Half of a toy car's gearbox is needed, the right one, which closes over motor and gears and hangs the front frame on the output shaft. From that shaft's axis (x forward, y up) and the joint face (depth 0), it holds a 4 mm eyelet whose flange lies at depth 17.7, a 3 mm idler shaft at x 10.9, y 7.9 ending at depth 16, gears of 22.5 mm round the output and 21.5 mm round the idler with their outer stop at depth 14.2, and half of a size 130 motor (20.1 mm round, flats 15.1 mm apart, terminals on the outer flat), whose axis lies in the joint face, rises 9° and starts 15 mm from the shaft. The frame's screw peg, 6 mm round, ends at x 5.3, y 15, depth 20.5, its deck leaves room up to y 20.5 (round the peg, at x 0 to 11.8 and beyond depth 15.8, only up to y 17.9) and its rail to depth 27.3; the eyelet takes 32 N, the other half is joined by 3 mm screws, and 50,000 a year go to classrooms.

A half shell with many seats at set depths is a moulding, and ABS is tough enough for a toy's case. The walls are 1.4 mm, but two places would be solid lumps without pockets: 4.7 mm between the ear's screw hole and the gear room, and 3.7 mm beside the idler shaft's hole. They would sink and hold up the cooling, so both have pockets, which draw in the mould's opening direction. The ear's pocket opens into the gear room and leaves 1.4 mm at its sides and 1.6 mm to the screw hole. The one beside the shaft's hole opens into the wing's hollow: closed, it would be at most 0.9 mm wide, too thin for a core. It leaves 1.4 to 2.1 mm beside the hole, and a 1 mm rib between the wing's hollows.

The gear rooms have radii of 11.7 and 11.1 mm at the joint face, which with their draft leaves about 0.3 mm round each gear. Their floor at depth 14.2 is the stop for the gears.

A 6.6 mm boss holds the eyelet, and a blind hole shuts in the idler shaft. The motor needs no screws: a half-round seat takes the boss at its tail, a 1 mm rib stands against its flat, and a window lets the terminals out.

The 32 N goes to the frame through an ear with a 3.2 mm screw hole. Shallow seats on both faces centre peg and screw head and leave 5 mm clamped. Hole and seats lie across the mould's opening direction, and one slide cannot draw out of both seats, so they ask for two slides, one from above and one from below.

Two small dowels line up the halves. Of the three case screws, two enter from this side and one ends here in a pilot hole.

The model, in build123d:

```python
"""Gearbox right."""

from functools import cache
from math import cos, radians, sin, tan
from build123d import *

DRAFT, CORE_DRAFT = 1, 0.6
LAND = 3  # the parallel length of a moulded seat
FOOT = (Align.CENTER, Align.CENTER, Align.MIN)
HANG = (Align.CENTER, Align.CENTER, Align.MAX)
EYELET_D = 4
EYELET_SEAT = EYELET_D - 0.05
SCREW_CLEAR = 3.2
SCREW_PILOT = 2.4
PEG_Y = 18.5
FRONT_PEG = 5.3
MODULE = 0.5
CROWN_PINION_TEETH = 12
DOUBLE_TEETH = 42
CENTRES = MODULE * (CROWN_PINION_TEETH + DOUBLE_TEETH) / 2 - 0.05  # the play in the bores opens it under load
IDLER_ANGLE = 36
IDLER_D = 3
IDLER_LENGTH = 28
MOTOR_ROOM, GEAR_ROOM = 7.6, 14.2
DOUBLE_START = 8.2
SPACER_D, SPACER_LENGTH = 4.8, 6.5
MOTOR_D = 20.1
MOTOR_LENGTH = 25
MOTOR_NOSE = (6.15, 1.7)
MOTOR_TAIL = (10, 2.3)
MOTOR_ANGLE, MOTOR_FACE = 9, 15
JOINT_Y, BOX_WALL = -2, 1.4
FINAL_ROOM_R, DOUBLE_ROOM_R = 11.7, 11.1
BAY_FRONT, BAY_REAR, BAY_HALF = MOTOR_FACE - 0.2, MOTOR_FACE + MOTOR_LENGTH + 0.2, MOTOR_D / 2 + 0.1
WING, WING_HEEL, WING_Y, WING_RIB = (14, 30.5, -1, 20), (8.8, 11), 24.6, 23
BEARING_Y, BEARING_BOSS_D = 15.7, 6.6
EAR, EAR_Y, SPOT_D, SPOT_DEPTH = (1.4, 9.4, 9.6, 15.4), 22.4, 6.2, 0.4
CASE_SCREWS = [((-8.2, -12), -1), ((-3.5, 15.9), 1), ((42.8, 14), 1)]
CASE_BOSS_R, CASE_HEAD_BOSS, CASE_PILOT_BOSS = 3, 4, 8.8


def polar(r, angle):
    return (r * cos(radians(angle)), r * sin(radians(angle)))


def outline(points, radius=0, plane=Plane.XY):
    turning = sum(a[0] * b[1] - a[1] * b[0] for a, b in zip(points, [*points[1:], points[0]]))
    with BuildSketch(plane) as sketch:
        Polygon(*(points if turning > 0 else points[::-1]), align=None)
        if radius:
            fillet(sketch.vertices(), radius)
    return sketch.sketch


def disc(d, z=0, at=(0, 0)):
    with BuildSketch(Plane.XY.offset(z)) as sketch:
        with Locations(at):
            Circle(d / 2)
    return sketch.sketch


def core_pin(d, foot, tip, at=(0, 0), land=0):
    """A round hole cored from z = foot: it narrows with draft to the size d, which it keeps for the land that ends at z = tip."""
    length = tip - foot - land
    with BuildPart() as pin:
        with Locations((*at, foot)):
            Cone(d / 2 + length * tan(radians(CORE_DRAFT)), d / 2, length, align=FOOT)
        if land:
            extrude(disc(d, tip, at), -land)
    return pin.part


def along_motor(s, h=0):
    """A point s along the motor's axis from the centre shaft, h above it."""
    return (s * cos(radians(MOTOR_ANGLE)) - h * sin(radians(MOTOR_ANGLE)), s * sin(radians(MOTOR_ANGLE)) + h * cos(radians(MOTOR_ANGLE)))


def box_depth(side, y):
    """From the joint face out to the distance y from the car's middle; side is 1 on the right, -1 on the left."""
    return y - side * JOINT_Y


def box_shape(side, points, radius=0, z=0):
    return outline([(side * x, y) for x, y in points], radius, Plane.XY.offset(z))


def motor_shape(side, s0, s1, h0, h1, radius=0, z=0):
    return box_shape(side, [along_motor(s, h) for s, h in ((s0, h0), (s1, h0), (s1, h1), (s0, h1))], radius, z)


def gear_room(side, wall):
    with BuildSketch() as sketch:
        Circle(FINAL_ROOM_R + wall)
        with Locations(polar(CENTRES, 90 - side * (90 - IDLER_ANGLE))):
            Circle(DOUBLE_ROOM_R + wall)
    return sketch.sketch


def gearbox_rooms(side):
    """The rooms for gears and motor, and the hollows of the wing with a rib that bears on the motor's flat."""
    x0, x1, y0, y1 = WING
    low, high = y0 + BOX_WALL, y1 - BOX_WALL
    with BuildPart() as rooms:
        extrude(gear_room(side, 0), GEAR_ROOM if side > 0 else MOTOR_ROOM, taper=CORE_DRAFT)
        if side < 0:
            (x, y), _ = CASE_SCREWS[0]
            with Locations((-x, y)):
                Cone(SPOT_D / 2 + 1.2, SPOT_D / 2 + 1.3, MOTOR_ROOM, align=FOOT, mode=Mode.SUBTRACT)
        extrude(motor_shape(side, BAY_FRONT, BAY_REAR, -BAY_HALF, BAY_HALF), MOTOR_ROOM, taper=DRAFT)
        for a, b, c in ((WING_HEEL[0] + BOX_WALL, x0 - 1, 5), (x0 + BOX_WALL, WING_RIB - 0.5, high), (WING_RIB + 0.5, x1 - BOX_WALL, high)):
            extrude(box_shape(side, [(a, low), (b, low), (b, c), (a, c)]), box_depth(side, WING_Y) - BOX_WALL, taper=0.6)
        extrude(box_shape(side, [(WING_RIB - 1, low), (WING_RIB + 1, low), (WING_RIB + 1, high), (WING_RIB - 1, high)]), MOTOR_ROOM, taper=0.6)
        if side > 0:
            # Pockets against sinks: one in the ear, which ends just short of the screw's seats, and one beside the idler shaft's hole
            a, b, c, d = EAR[0] + BOX_WALL, EAR[1] - BOX_WALL, EAR[2] + BOX_WALL, EAR[3] - BOX_WALL
            extrude(box_shape(side, [(a, c), (b, c), (b, d), (a, d)], z=GEAR_ROOM - 1), box_depth(side, PEG_Y) - SPOT_D / 2 - 0.1 - GEAR_ROOM + 1, taper=0.6)
            a, b, c = x0 - 0.3, x0 + BOX_WALL + 1, 9.4
            extrude(box_shape(side, [(a, low), (b, low), (b, c), (a, c)]), box_depth(side, WING_Y) - BOX_WALL, taper=0.6)
    return rooms.part


def motor_seats(side):
    """Seats for the nose and tail bosses of the 130 motor."""
    with BuildPart() as seats:
        for s, d, length in ((BAY_FRONT - 0.6, MOTOR_NOSE[0], 2), (BAY_REAR + 2.5, MOTOR_TAIL[0], 6)):
            x, y = along_motor(s)
            with Locations(Plane((side * x, y, 0), z_dir=(side * x, y, 0))):
                Cylinder(d / 2 + 0.05, length)
    return seats.part


def gearbox_bores(side):
    """The eyelet's seat, the blind hole that shuts in the idler shaft, and the holes for the case screws."""
    right = side > 0
    idler = polar(CENTRES, 90 - side * (90 - IDLER_ANGLE))
    with BuildPart() as bores:
        add(core_pin(EYELET_SEAT, GEAR_ROOM if right else MOTOR_ROOM, box_depth(side, BEARING_Y), land=LAND))
        add(core_pin(IDLER_D + 0.05, GEAR_ROOM if right else -2, box_depth(side, IDLER_LENGTH / 2 + 0.15), idler))
        add(core_pin(IDLER_D - 1, box_depth(side, IDLER_LENGTH / 2), box_depth(side, WING_Y) - BOX_WALL, idler))
        for (x, y), head in CASE_SCREWS:
            add(core_pin(SCREW_CLEAR, 0, CASE_HEAD_BOSS, (side * x, y)) if head == side else core_pin(SCREW_PILOT - 0.05, 0, CASE_PILOT_BOSS, (side * x, y)))
    return bores.part


def gearbox_half(side):
    """A half shell, z outward from the joint face: rooms for gears and motor, the wing under the deck, and the ear that a screw holds to the frame."""
    idler = polar(CENTRES, 90 - side * (90 - IDLER_ANGLE))
    gears = GEAR_ROOM if side > 0 else MOTOR_ROOM
    front, rear, half = BAY_FRONT, BAY_REAR, BAY_HALF
    tail = rear + MOTOR_TAIL[1]
    wing, mount = box_depth(side, WING_Y), box_depth(side, PEG_Y)
    x0, x1, y0, y1 = WING
    with BuildPart() as part:
        extrude(gear_room(side, BOX_WALL), gears + BOX_WALL + 0.1, taper=DRAFT)
        extrude(motor_shape(side, front - BOX_WALL - 2, tail, -half - BOX_WALL, half + BOX_WALL, 2), MOTOR_ROOM + BOX_WALL, taper=DRAFT)
        for start, top in ((x0, y1), WING_HEEL):
            extrude(box_shape(side, [(start, y0), (x1, y0), (x1, top), (start, top)], 1), wing, taper=DRAFT)
        extrude(box_shape(side, [(EAR[0], EAR[2]), (EAR[1], EAR[2]), (EAR[1], EAR[3]), (EAR[0], EAR[3])], z=gears + 1), box_depth(side, EAR_Y) - gears - 1, taper=0.6)
        extrude(disc(BEARING_BOSS_D, gears + 1), box_depth(side, BEARING_Y) - gears - 1, taper=DRAFT)
        extrude(disc(5.8, gears + 1, idler), box_depth(side, IDLER_LENGTH / 2 + 1.4) - gears - 1, taper=DRAFT)
        for (x, y), head in CASE_SCREWS:
            boss = Vector(side * x, y)
            with BuildSketch():
                SlotCenterPoint(boss - boss.normalized() * 1.5, boss, 2 * CASE_BOSS_R)
            extrude(amount=CASE_HEAD_BOSS if head == side else CASE_PILOT_BOSS, taper=DRAFT)
            if head == side:
                with Locations((side * x, y, CASE_HEAD_BOSS)):
                    Cone(SPOT_D / 2, SPOT_D / 2 + 0.1, MOTOR_ROOM, align=FOOT, mode=Mode.SUBTRACT)
        add(gearbox_rooms(side), mode=Mode.SUBTRACT)
        if side < 0:
            # Wall for the motor's nose and post for the idler shaft
            extrude(motor_shape(side, front - 1.2, front + 0.1, -half - 0.3, half + 0.3, z=MOTOR_ROOM), -MOTOR_ROOM, taper=0.6)
            with Locations((*idler, MOTOR_ROOM)):
                Cone(SPACER_D / 2 + 0.05, SPACER_D / 2 + 0.2, MOTOR_ROOM + DOUBLE_START - SPACER_LENGTH - 0.2, align=HANG)
        else:
            # Window for the motor's terminals
            extrude(motor_shape(side, rear - 6, rear - 0.2, -4.6, 4.6, z=MOTOR_ROOM), BOX_WALL, mode=Mode.SUBTRACT)
        add(motor_seats(side), mode=Mode.SUBTRACT)
        add(gearbox_bores(side), mode=Mode.SUBTRACT)
        # Dowels
        with Locations(*((side * x, y) for x, y in (along_motor((rear + tail) / 2, h) for h in (-8, 8)))):
            if side > 0:
                Cone(0.4, 0.5, 1.5, align=HANG)
            else:
                Cylinder(0.55, 2, align=FOOT, mode=Mode.SUBTRACT)
        # Screw hole in the ear, with seats for the frame's boss and the screw's head
        with Locations(Plane.XZ.offset(-(EAR[2] + EAR[3]) / 2)), Locations((side * FRONT_PEG, mount)):
            Cylinder(SCREW_CLEAR / 2, 8, mode=Mode.SUBTRACT)
            with Locations(*((0, 0, way * ((EAR[3] - EAR[2]) / 2 - SPOT_DEPTH + 0.5)) for way in (-1, 1))):
                Cylinder(SPOT_D / 2, 1, mode=Mode.SUBTRACT)
        # Sunk panel and vent in the wing's face
        extrude(box_shape(side, [(21, 5.5), (x1 - 1.6, 5.5), (x1 - 1.6, y1 - 2), (21, y1 - 2)], z=wing - 0.3), 0.3, mode=Mode.SUBTRACT)
        extrude(disc(2.8, wing - BOX_WALL, (side * 26.3, 2.4)), BOX_WALL, mode=Mode.SUBTRACT)
    return part.part


@cache
def make_gearbox_right():
    return gearbox_half(1)


result = make_gearbox_right()
```
